At each rear corner of an incubator's spill tray, a 6 mm gap between the tray's upstand and the case wall would let a spill out behind the hood's seal; this part closes it and supports the seal's bend. Measured from the point where the tray's flat rim meets the tower's front, which leans back 7.5°, the upstand starts 4 mm behind and stands 19 mm above the rim, to which it is welded along its outer foot, and the seal, a soft foam strip 8 mm square, turns from rim to tower on an outside radius of 20 mm. The place sees up to 70 °C, water, detergent and 70% ethanol, the squeezed foam presses with only about 4 kPa, and 3,000 are needed a year.

The gap has to be closed against two painted metal faces and a foam strip, so I fill it with a rubber block. EPDM stands the 70 °C, water and ethanol. But for one small bevel the shape is flat, so a water jet cuts it from 6 mm sheet; a steel-rule die would dish the edges of rubber this thick and spoil the thin front end. The sheet's thickness fills the gap only nominally: it varies by about ±0.5 mm, so nothing surely squeezes the pad against the case wall. The glue has to keep the spill in, and must run without a break along the upstand, along the rim under the pad, and between pad and foam. Most glues and sealants peel off bare EPDM, so the pad has to be roughened and primed first; whether the bond then lasts at 70 °C in water, detergent and ethanol is still to be tested.

A hollow of 20 mm radius at the front carries the foam round all but the first 4.5 mm of its bend. On a square corner the foam would bridge the angle and leave a channel behind it.

The pad is 19 mm high, level with the upstand, and reaches back 24 mm from the corner. It so overlaps the upstand by 20 mm. A square lower edge would land on the upstand's weld, a bead about 2 mm high, and couldn't seat. So the edge beside the upstand has a bevel of 2.5 mm over the rear 23 mm, which starts 3 mm ahead of the upstand to clear the bead round its end too, and it is bedded in sealant. The bevel is ground in a jig after the water jet, on one face for the left pad and on the other for the right, 1,500 of each a year. This leaves 20 × 16.5 = 330 mm² to glue, against 380 mm² with a square edge.

Toward the front the hollow would run out to a feather edge that tears. I cut it off 13 mm ahead of the corner, where the rubber is still 0.5 mm high. The bend starts 17.5 mm ahead, so a wedge 4.5 mm long stays open under the foam; sealant has to fill it before the foam goes on.

The part in OpenSCAD (millimetres):

```openscad
// Corner pad. It seats the seal's bend, and closes the basin between the seal and the upstand.
// Drawn at its place in the machine: y runs to the rear, z up from the bench, and x = 0 is the middle of its thickness.
// The corner where rim and tower meet lies at y = 464.1, z = 103.5.
// This is the left pad, with the upstand on its +x side; the right one is its mirror image.

$fn = 96;

SHEET = 1.5;
HALF = 230;
SILL = 102;
CREST_Y = 507;
CREST_Z = 429;
LEAN = 7.5;
SILL_CORNER = 20;
SEAL_FRONT = 109;
RIM = SILL + SHEET;  // the tray's rim, on which the seals stand
UPSTAND_X = 222.5;
UPSTAND_FRONT = 468;
UPSTAND_HIGH = 19;
CORNER_PAD = HALF - SHEET - UPSTAND_X;
BEVEL = 2.5;  // clears the weld along the upstand's foot
BEVEL_FRONT = UPSTAND_FRONT - 3;  // and the weld round its front end

function tower_y(z) = CREST_Y - (CREST_Z - z) * tan(LEAN);

top = RIM + UPSTAND_HIGH;
rear = UPSTAND_FRONT + 20;

module outline() {
    intersection() {
        // round the inner corner between the rim and the leaning face
        offset(r = -SILL_CORNER)
            offset(delta = SILL_CORNER)
                polygon([
                    [SEAL_FRONT, RIM - 1],
                    [rear, RIM - 1],
                    [rear, top],
                    [tower_y(top), top],
                    [tower_y(RIM), RIM],
                    [SEAL_FRONT, RIM]
                ]);
        translate([tower_y(RIM) - 13, RIM])
            square([rear, top]);
    }
}

module pad() {
    difference() {
        rotate([90, 0, 90])
            linear_extrude(height = CORNER_PAD, center = true)
                outline();
        // bevel the lower edge beside the upstand
        translate([CORNER_PAD / 2, rear + 1, RIM])
            rotate([90, 0, 0])
                linear_extrude(height = rear + 1 - BEVEL_FRONT)
                    polygon([[-BEVEL - 1, -1], [1, -1], [1, BEVEL + 1]]);
    }
}

pad();
```
